- Backs up an M6 adjusting screw that pushes a screw feeder forward against a fence on its shelf.
- Datum: shelf's top face, on the feeder's centre line, x outward from the feeder's back.
- Shelf: ends at x 20. It has two M5 clearance holes at x 14, y ±11, with room for heads underneath.
- Adjusting screw: along x, 20 mm above the shelf, 30 mm long, with its lock nut on the outer side.
- The feeder's plug, 11 mm across, comes out of its back at y -40, 30 mm up.
- Push when tightened by hand: up to 200 N.
- 240 a year.

The adjusting screw pushes back with 200 N, 20 mm above the shelf, so the block must resist 4 N m at its foot. I make it 12 mm thick and 36 mm wide. With the two M5 holes taken out, the foot has a section modulus of about 850 mm³ and sees 5 MPa.

The outer face is flush with the shelf's edge, so the lock nut can be reached with a spanner. That leaves 8 mm between block and feeder. Twelve millimetres of aluminium gives the M6 screw two diameters of thread, enough for repeated adjustment without an insert.

The M5 screws come up from below on either side of the M6 hole, with 5.5 mm between the holes. The block is 30 mm high, has 5 mm rounded top corners and stays 16 mm clear of the plug. It is milled from 6061 plate, and a jig guides the two holes in its foot.

The model, in build123d:

```python
"""Feeder jack block. The feeder's back lies at x 105 here, so every x is 105 more than in the brief."""

from typing import NamedTuple
from build123d import *

RIGHT = (1, 0, 0)
BACK = (0, 1, 0)
DOWN = (0, 0, -1)
BOTH = (1, -1)
CUT = Mode.SUBTRACT
STANDING = (Align.CENTER, Align.CENTER, Align.MIN)
PITCH = {3: 0.5, 4: 0.7, 5: 0.8, 6: 1.0, 8: 1.25, 12: 1.75}


def aim(point, way):
    """A place at the point with its z axis along the way."""
    return Plane(origin=point, x_dir=BACK if abs(way[0]) == 1 else RIGHT, z_dir=way).location


class Bolts(NamedTuple):
    """A pattern of screws. Each seat lies on the joint face with z toward the head; grip is what the screw clamps."""
    kind: str
    d: int
    length: int
    grip: float
    seats: list

    def at(self, *frames):
        return self._replace(seats=[frame * seat for frame in frames for seat in self.seats])


def bolts(kind, d, length, grip, way, points):
    return Bolts(kind, d, length, grip, [aim(point, way) for point in points])


JACK_X, JACK_Z = (113, 125), 20
JACK_BOLTS = bolts("Cap", 5, 16, 5, DOWN, [(sum(JACK_X) / 2, s * 11, 0) for s in BOTH])


def outline(*points):
    """A closed sketch; a third number rounds that corner."""
    with BuildSketch() as sketch:
        Polygon(*[point[:2] for point in points], align=None)
        for x, y, radius in (point for point in points if len(point) == 3):
            fillet(sketch.vertices().sort_by_distance((x, y, 0))[0], radius)
    return sketch.sketch


def symmetric(*points):
    """An outline from its right half."""
    return outline(*points, *[(-x, *rest) for x, *rest in reversed(points)])


def along_x(sketch, a, b, mode=Mode.ADD):
    extrude(Plane.YZ.offset(a) * sketch, b - a, dir=RIGHT, mode=mode)


def boss(d, z0, z1, *places, mode=Mode.ADD):
    with Locations(*[place * Pos(0, 0, z0) for place in places or [Pos()]]):
        Cylinder(d / 2, z1 - z0, align=STANDING, mode=mode)


def bore(d, z0, z1, *places):
    boss(d, z0, z1, *places, mode=CUT)


def tapped_holes(pattern, through=0):
    """Threads through a wall of the given thickness, or blind with the tap drill running on below them."""
    pitch = PITCH[pattern.d]
    depth = through or pattern.length - pattern.grip + 2 * pitch
    bore(pattern.d, -depth, 0, *pattern.seats)
    if not through:
        bore(pattern.d - pitch, -depth - 3 * pitch, 0, *pattern.seats)


with BuildPart() as jack:
    along_x(symmetric((18, 0), (18, 30, 5)), *JACK_X)
    bore(6, *JACK_X, aim((0, 0, JACK_Z), RIGHT))  # M6
    tapped_holes(JACK_BOLTS)

result = jack.part
```
